A pallet wrapper's front wheels are pulled to one side by a long tension spring, and this part holds the spring's fixed end to the chassis. The spring hooks into an M10 eye bolt whose axis runs level, 34 mm below the flat underside of a 12 mm steel deck. It pulls along that axis with 260 to 460 N, changing at every corner of the load. Fitters must be able to shift the bolt lengthwise and lock it with a nut, 16 mm across flats, on either face of the part. Use is indoors and dry; 150 are needed a year.

The pull is level and the deck lies 34 mm above it, so the part is a short cantilever that hangs from the deck. I make it a flat lug of 10 mm S235, cut by laser and welded to the deck's underside. It stands square across the pull, so that the eye bolt passes straight through an 11 mm hole and a nut clamps each face.

The lug is 60 mm wide at the weld, where bending is greatest, and tapers to 40 mm at its rounded lower end. At the root the moment is 460 N x 34 mm = 15.6 N m. With a section modulus of 60 x 10² / 6 = 1,000 mm³, that is 16 MPa, low enough for a weld that is loaded again at every corner. Below the hole 14.5 mm of metal remains, and the flat round it seats the whole nut. There is no fold and no thread.

The part in CadQuery (millimetres):

```python
"""Spring anchor. The origin lies on the eye bolt's axis and y points up, so the deck's underside is at y = 34. DECK_Z and SPRING_Z are heights above the floor."""

import cadquery as cq

CLEAR = {3: 3.4, 4: 4.5, 5: 5.5, 6: 6.6, 8: 9, 10: 11, 12: 13.5}
DECK_Z = 268
DECK_T = 12
UNDER = DECK_Z - DECK_T
SPRING_Z = 222
ANCHOR_T = 10

lug = (
    cq.Workplane("XY")
    .polyline([(-30, UNDER - SPRING_Z), (-20, -20), (20, -20), (30, UNDER - SPRING_Z)])
    .close()
    .extrude(ANCHOR_T)
    .edges("|Z")
    .edges("<Y")
    .fillet(10)
    .faces(">Z")
    .workplane(origin=(0, 0, 0))
    .hole(CLEAR[10])
)

result = lug
```
